- One of two stub pins on which a vehicle's boarding ramp swings through 104°.
- Datum: inner face of the ramp's 8 mm steel crank plate, positive outward.
- The pin belongs to this plate, which has a reamed 16 mm hole.
- It turns in a fixed plastic bush, bore 16.04 mm, from 10 to 27 mm. Shims with a 16.2 mm bore lie between plate and bush.
- Free depth beyond the bush: up to 43 mm from the datum.
- On the inner side, at most 5 mm may stand proud.
- Worst load: 7.5 kN radial at rest, when a rider sits on the front edge of the ramp's fold-out seat while the actuator still pulls the ramp shut with full force.
- The two bushes may be out of line by 0.5°.
- Road spray and grit; 400 pins a year.

The load acts at the middle of the bush, 18.5 mm from the datum. A shank of 15.85 mm all along would have 0.15 mm of play in the plate's hole, so only the welded head would hold it, and the whole lever would count: 7,500 × 18.5 = 139 N m. A 15.85 mm shank has a section modulus of 391 mm³, so it would see 355 MPa beside the head. That is the yield strength of S355: such a pin would have no reserve and might stay bent. So the first 7.5 mm of the shank are a press seat, 16 r6 (16.023 to 16.034 mm), and the crank's designer is asked to ream the hole to 16 H7. The plate grips the pin to within 0.5 mm of its outer face and the lever falls to 11 mm, which gives 83 N m, 211 MPa and a factor of about 1.7. A seat this short couldn't hold the pin alone: the hole's edge would see 7,500 × (6 × 11 + 4 × 7.5)/(16 × 7.5²) = 800 MPa. So the head is also welded all round, and shares the moment; a 2.5 mm fillet would carry even the whole 139 N m at about 210 MPa. S355 welds well to the crank.

The shank has 0.19 mm of play in the bush. Over 17 mm this lets it lean by 0.6°, enough for the stated misalignment. Bush pressure is 7,500/(15.85 × 17) = 28 MPa.

A head 22 mm across and 3 mm thick squares the pin against the plate before welding, and stays within the inner limit. The shank is 30 mm long, so it passes 3 mm beyond the bush and loads its full length. Chamfers ease it in, and a taper 0.5 mm long leads the seat into the plate.

It is turned from bar and parted off in one clamping. The running surface is masked when the crank is powder coated. That alone would leave bare steel to rust in the road spray, so it gets waterproof grease at assembly and at each service.

CAD program (CadQuery, mm):

```python
"""Hinge pin."""

import cadquery as cq

# Head, press seat 16 r6 in the crank plate, and running surface, greased at assembly; the gap from 7.5 to 8 becomes the seat's lead-in taper
HINGE_PIN = [(22, -3, 0), (16.03, 0, 7.5), (15.85, 8, 30)]  # in one short bush it may lean by 0.6 degrees
chamfer = 0.5

(head_d, head_z0, head_z1), (seat_d, seat_z0, seat_z1), (run_d, run_z0, run_z1) = HINGE_PIN

result = (
    cq.Workplane("XZ")
    .polyline([
        (0, head_z0),
        (head_d / 2 - chamfer, head_z0),
        (head_d / 2, head_z0 + chamfer),
        (head_d / 2, head_z1 - chamfer),
        (head_d / 2 - chamfer, head_z1),
        (seat_d / 2, seat_z0),
        (seat_d / 2, seat_z1),
        (run_d / 2, run_z0),
        (run_d / 2, run_z1 - chamfer),
        (run_d / 2 - chamfer, run_z1),
        (0, run_z1),
    ])
    .close()
    .revolve(360, (0, 0, 0), (0, 1, 0))
)
```
